Two batteries, each 135 mm wide and 15.5 kg, stand side by side in the closed bay of an outdoor cart, and one bar across their tops has to keep them down when a kerb throws them up at 2 g, about 600 N. From the bay's floor the battery tops are at 178 mm, with a 6 mm foam pad on them that is to be squeezed by 2 mm; M8 bolts come up through the floor 150 mm either side of the centreline, inside tubes of 14 mm diameter that end at 182 mm, and a sloping roof leaves 209 mm at its lowest point over the bar. The maker builds 100 carts a year.

The bar spans 300 mm between its bolts, and the batteries push on the middle 270 mm. Spread evenly over these, 600 N bends it with 600 x (300 / 4 - 270 / 8) = 24.8 Nm.

A flat strip 36 x 2 mm has a section modulus of 24 mm³ and would yield at once. With both long edges folded up to 16 mm, the same sheet has about 257 mm³ and sees some 96 MPa, so S235 is enough.

The flanges point upward so that the flat underside bears on the foam. Their tops reach 198 mm above the floor, 11 mm under the roof.

The bar is 328 mm long, which leaves 14 mm beyond each bolt's centre, and the 9 mm holes give the M8 bolts some play. It clamps down on the tubes, so their length, not the fitter's arm, sets the squeeze on the foam. It is laser-cut, bent and powder coated.

The model, in CadQuery:

```python
"""Battery bar. Its underside is z = 0, 182 mm above the bay's floor; y runs across the cart from the centreline."""

import cadquery as cq

FRAME_T = 2
BEND_R = 2.5
CLEAR = {3: 3.4, 4: 4.5, 5: 5.5, 6: 6.6, 8: 9}
BAR_BOLT_Y = 150

WIDTH = 36
HEIGHT = 16
LENGTH = 2 * (BAR_BOLT_Y + 14)

channel = (
    cq.Workplane("XY")
    .box(WIDTH - 2 * FRAME_T, LENGTH, HEIGHT - FRAME_T, centered=(True, True, False))
    .edges("|Y and <Z")
    .fillet(BEND_R)
    .translate((0, 0, FRAME_T))
)

bar = (
    cq.Workplane("XY")
    .box(WIDTH, LENGTH, HEIGHT, centered=(True, True, False))
    .edges("|Y and <Z")
    .fillet(BEND_R + FRAME_T)
    .cut(channel)
    .pushPoints([(0, -BAR_BOLT_Y), (0, BAR_BOLT_Y)])
    .circle(CLEAR[8] / 2)
    .cutThruAll()
)

result = bar
```
